The big end of a press's connecting rod is split through its axis, so that it can be closed round the crank. We need the upper half.

From the axis: the rod offers M24 threads, 45 deep, 243 to either side and 50 either way along the shaft, with a 16 mm dowel between each pair. A bronze half liner, 345 outside and 203.6 long, lies in the cap. It stands slightly proud of the joint and must be squeezed tight. A hollow 8 mm dowel at its crown keeps it from turning and passes oil. The oil tube comes from above, with a G1/8 fitting. Shoulders on the crank stand 204 apart.

The blow itself goes into the lower half. The cap is loaded when the punch pulls out of the sheet: allow 10% of 1,470 kN, plus 8 kN for slide and die, 155 kN in all. It is fitted from above, inside the crown. 40 a year.

The pull of 155 kN bends the arch upward between its bolts. I make the crown 52.5 mm thick and 200 wide. Taken as a straight beam, with 486 between bolts and the load spread over 320, it sees 155 kN x 81.5 mm / (190 x 52.5²/6) = 145 MPa beside the oil hole. Cast steel bears that; grey iron would not.

Four M24 bolts take 39 kN each, about 110 MPa. The lugs are 88 high, so the bolts are long and stretch enough to keep the liner squeezed. Their seats are spot-faced 48 across, because a cast face would bend the bolts.

The cap is cast from a foam pattern. It is milled at the joint, dowelled to its rod, and bored with it, so the seat is round across the joint.

An oil port on top leads through a 6 mm hole to the liner's dowel. The half ring alone weighs about 51 kg, so two M10 threads in one side take eye bolts. These won't do for fitting it: the whole cap weighs about 65 kg, with its centre of gravity about 110 above the joint, and the threads sit only 26 above it, all on one side. Hung from them, the cap rolls over, crown down. So the upper ends of both dowel holes are tapped M20, 30 deep, and spot-faced 42 across, for eye bolts that carry it with the joint down. A smaller thread would be lost in the 16 mm hole; below this one, 48 of the hole are left for the dowel. The eye bolts come out before the cap bolts go in, as their rings may catch on the bolt heads. The lugs end 88 above the joint, but the ring of an M20 eye bolt holds its sling about 50 higher, at some 138, and so over the centre of gravity. Low swivel eyes, which hold it less than 22 above the lugs, would let the cap roll over.

The part in OpenSCAD (millimetres):

```openscad
// Pitman cap.

$fn = 96;
ROUND = 360;  // facets of the big end and the liner bore
eps = 0.01;

SIDES = [-1, 1];
PITCH_M10 = 1.5;
PITCH_M20 = 2.5;
CLEAR_M24 = 26;
OIL_PORT = 9.73;
OIL_CORE = 8.8;
OIL_THREAD = 10;
OIL_WAY = 6;
SPOT_FACE = [18, 1];  // under the oil fitting: diameter, depth
PITMAN_W = 200;
BIG_END_R = 225;
LINER_D = 345;
LUG_Y = 276;
LUG_LOW = 45;
LUG_HIGH = 88;
LUG_FILLET = 8;
LUG_SPOT_FACE = [48, 2];
CAP_BOLT_Y = 243;
CAP_BOLT_X = 50;
CAP_BOLTS = [for (sy = SIDES, sx = SIDES) [sy * CAP_BOLT_Y, sx * CAP_BOLT_X]];
CAP_DOWEL_D = 16;  // one between each pair of bolts, reamed through the bolted cap into the pitman
CAP_EYES = [for (s = SIDES) [s * 205, 26]];
LIFT_THREAD = 30;  // M20, in the upper ends of the dowel holes
LIFT_SPOT_FACE = [42, 2];
LINER_DOWEL = [8, 5, 20];  // spring pin ISO 8752: diameter, bore, length
DOWEL_IN_LINER = 8;
DOWEL_FLOOR = LINER_D / 2 + LINER_DOWEL[2] - DOWEL_IN_LINER + 2;

// A hole down from z = 0.
module drill(d, depth) {
    translate([0, 0, -depth])
        cylinder(d = d, h = depth + eps);
}

// Blind threads, drilled three pitches deeper.
module tap(d, pitch, depth) {
    drill(d, depth);
    drill(d - pitch, depth + 3 * pitch);
}

// G1/8, under a spot face.
module oil_port() {
    sunk = SPOT_FACE[1];
    drill(SPOT_FACE[0], sunk);
    drill(OIL_PORT, sunk + OIL_THREAD);
    drill(OIL_CORE, sunk + OIL_THREAD + 4);
}

// The cap seen along the shaft: the big end and its lugs, above the joint.
module cap_side() {
    intersection() {
        offset(r = -LUG_FILLET) offset(delta = LUG_FILLET) {
            circle(r = BIG_END_R, $fn = ROUND);
            translate([-LUG_Y, -LUG_LOW])
                square([2 * LUG_Y, LUG_LOW + LUG_HIGH]);
        }
        translate([-LUG_Y - 1, 0])
            square([2 * LUG_Y + 2, BIG_END_R + 1]);
    }
}

module big_end_half() {
    difference() {
        linear_extrude(PITMAN_W, center = true)
            difference() {
                cap_side();
                circle(d = LINER_D, $fn = ROUND);
            }

        // dowels, from the joint
        rotate([90, 0, 0])
            drill(LINER_DOWEL[0], DOWEL_FLOOR);
        for (s = SIDES)
            translate([s * CAP_BOLT_Y, 0, 0])
                rotate([90, 0, 0])
                    drill(CAP_DOWEL_D, LUG_HIGH + eps);
    }
}

difference() {
    big_end_half();

    // cap bolts
    for (p = CAP_BOLTS)
        translate([p[0], LUG_HIGH, p[1]])
            rotate([-90, 0, 0]) {
                drill(CLEAR_M24, LUG_HIGH + eps);
                drill(LUG_SPOT_FACE[0], LUG_SPOT_FACE[1]);
            }

    // oil port and its way to the liner
    translate([0, BIG_END_R, 0])
        rotate([-90, 0, 0]) {
            oil_port();
            drill(OIL_WAY, BIG_END_R);
        }

    // for eye bolts
    for (p = CAP_EYES)
        translate([p[0], p[1], -PITMAN_W / 2])
            rotate([180, 0, 0])
                tap(10, PITCH_M10, 20);

    // for the eye bolts that carry the cap with its joint down
    for (s = SIDES)
        translate([s * CAP_BOLT_Y, LUG_HIGH, 0])
            rotate([-90, 0, 0]) {
                drill(LIFT_SPOT_FACE[0], LIFT_SPOT_FACE[1]);
                tap(20, PITCH_M20, LIFT_SPOT_FACE[1] + LIFT_THREAD);
            }
}
```
